Two servo motors lie side by side inside a robot's upper arm, and something has to hold them by their front faces. One has a bevel pinion on its shaft, so its position matters.

Heights are from a machined pad in the arm; sideways distances are from the arm's centre line.
- Motors: 80 mm across, 2.6 kg each, axes 45.4 mm to either side at height 45. Each has a 40 mm pilot and four M5 threads, 12 mm deep, on a 62 mm circle.
- Pad: M5 threads at ±96 and 5 mm pins at ±70, standing 6 mm proud, all 6 mm ahead of the motors' faces. The pin on the pinion's side is round; the other is a diamond pin, which allows for small errors in the distance between the holes.
- A 9 mm cable crosses on the centre line, its axis at height 6.5, with M6 screw heads 14.25 mm to each side.
- The arm's cover lies at height 88.
- Load: 343 N sideways across the pinion's shaft, 2.15 N m of motor torque, reversing. The teeth also push the pinion upward with 124 N and toward its motor with 15 N. All this acts 39 mm ahead of the motors' faces.
- 20 a year.

Both motor seats and the foot have to agree in position, and 20 a year is a milling job, so this is one piece of 12 mm 6061 plate. The 40 mm pilot bores go right through it.

The plate stands 83 mm high, 5 mm under the cover, and is 172 mm wide. At the bottom it widens to a foot 206 mm wide and 10 mm high, which puts the pad screws outside the motors, where a key reaches them from above. The pinion's 343 N at height 45 makes 15.4 N m; over 192 mm between the screws that is 80 N. The weak way is over the foot's 12 mm: the 124 N, 39 mm ahead of its rear edge, makes 4.8 N m, and with the arm pointing up the motors' weight of 51 N and the 15 N, at height 45, add 3.0 N m. Over the 6 mm from the screws to that edge this is 1.3 kN, or 650 N a screw on top of the 80 N. A tightened M5 clamps with some 5 kN, so stiffness and location matter more than strength. Two 5 mm holes, 8 mm deep, drop over the pins and bring the bevel mesh back after service.

A notch 42 mm wide and 13 mm high straddles the cable and the screw heads; the cable passes with 2 mm above it. M5 × 20 screws leave 8 mm of thread in the motors.

The model, in FreeCAD:

```python
"""Motor bulkhead. Heights run along y, with the pad at y = 17; x runs across the arm, and the motors' faces lie at z = 0."""

import math
import FreeCAD as App
import Part
from FreeCAD import Vector


class Gear:
    def __init__(self, module, count, shift=0, backlash=0.02):  # the backlash is taken off each tooth
        self.module, self.count, self.shift, self.backlash = module, count, shift, backlash


def polar(radius, angle, centre=(0, 0)):
    return (centre[0] + radius * math.cos(math.radians(angle)), centre[1] + radius * math.sin(math.radians(angle)))


def circle_of(count, radius, start=0, centre=(0, 0)):
    return [polar(radius, start + 360 * k / count, centre) for k in range(count)]


def heading(start, end):
    return math.degrees(math.atan2(end[1] - start[1], end[0] - start[0]))


def centres(gear, mate):
    return gear.module * (gear.count + mate.count) / 2


EDGE = 0.4
CLEAR = {3: 3.4, 4: 4.5, 5: 5.5, 6: 6.6, 8: 9, 10: 11, 12: 13.5}
LOCATOR_D = 5
LOCATOR_L = 14
SERVO_PILOT_D = 40
SERVO_SCREWS = circle_of(4, 31, 45)
SHOULDER_BULL = Gear(1.25, 160, -0.4)
ARM_PINION = Gear(1.25, 12, 0.4)
SHOULDER_IDLER_AT = polar(centres(SHOULDER_BULL, ARM_PINION), 155)
SERVO_Y, SERVO_Z, SERVO_X = SHOULDER_IDLER_AT[1], 62, -8
PAD_Z = 17
BULKHEAD_T, BULKHEAD_HALF, BULKHEAD_TOP, BULKHEAD_NOTCH, BULKHEAD_SCREW, BULKHEAD_FOOT, FOOT_T = 12, 86, 100, (42, 13), 96, 206, 10
INTO_FACE = Vector(0, 0, -1)
INTO_PAD = Vector(0, 1, 0)


def holes(shape, points, d, depth, direction):
    return shape.cut([Part.makeCylinder(d / 2, depth, point, direction) for point in points])


def seats(shape, points, d, depth, direction):
    """Bores that fit, each with a lead-in."""
    shape = holes(shape, points, d, depth, direction)
    return shape.cut([Part.makeCone(d / 2 + EDGE, d / 2 - EDGE, 2 * EDGE, point, direction) for point in points])


def turned_by(angle, points, origin=(0, 0)):
    return [polar(math.hypot(*p), angle + heading((0, 0), p), origin) for p in points]


def round_corners(shape, x, y, radius):
    """Rounds the edges along z at (-x, y) and (x, y)."""
    edges = [
        e for e in shape.Edges
        if e.BoundBox.ZLength > BULKHEAD_T - 0.1
        and abs(abs(e.CenterOfMass.x) - x) + abs(e.CenterOfMass.y - y) < 0.1
    ]
    return shape.makeFillet(radius, edges)


BULKHEAD_SCREWS = [(SERVO_X - BULKHEAD_T / 2, s * BULKHEAD_SCREW) for s in (-1, 1)]
BULKHEAD_PINS = [(SERVO_X - BULKHEAD_T / 2, s * 70) for s in (-1, 1)]
SERVO_SEATS = [(s * SERVO_Y, SERVO_Z) for s in (1, -1)]
BULKHEAD_MOTOR_SCREWS = [p for at in SERVO_SEATS for p in turned_by(0, SERVO_SCREWS, at)]

notch_x, notch_y = BULKHEAD_NOTCH[0] / 2, PAD_Z + BULKHEAD_NOTCH[1]
foot_x, foot_y = BULKHEAD_FOOT / 2, PAD_Z + FOOT_T
right = [
    (notch_x, notch_y),
    (notch_x, PAD_Z),
    (foot_x, PAD_Z),
    (foot_x, foot_y),
    (BULKHEAD_HALF, foot_y),
    (BULKHEAD_HALF, BULKHEAD_TOP),
]
outline = right + [(-x, y) for x, y in reversed(right)]
profile = Part.makePolygon([Vector(x, y, -BULKHEAD_T) for x, y in outline + outline[:1]])
part = Part.Face(profile).extrude(Vector(0, 0, BULKHEAD_T))

part = round_corners(part, notch_x, notch_y, 5.5)
part = round_corners(part, BULKHEAD_HALF, BULKHEAD_TOP, 20)
part = round_corners(part, BULKHEAD_HALF, foot_y, 5)

part = seats(part, [Vector(x, y, 0) for x, y in SERVO_SEATS], SERVO_PILOT_D, BULKHEAD_T, INTO_FACE)
part = holes(part, [Vector(x, y, 0) for x, y in BULKHEAD_MOTOR_SCREWS], CLEAR[5], BULKHEAD_T, INTO_FACE)
part = holes(part, [Vector(y, PAD_Z, -BULKHEAD_T / 2) for _, y in BULKHEAD_SCREWS], CLEAR[5], FOOT_T, INTO_PAD)
part = holes(part, [Vector(y, PAD_Z, -BULKHEAD_T / 2) for _, y in BULKHEAD_PINS], LOCATOR_D, LOCATOR_L / 2 + 1, INTO_PAD)

result = part
Part.show(result)
```
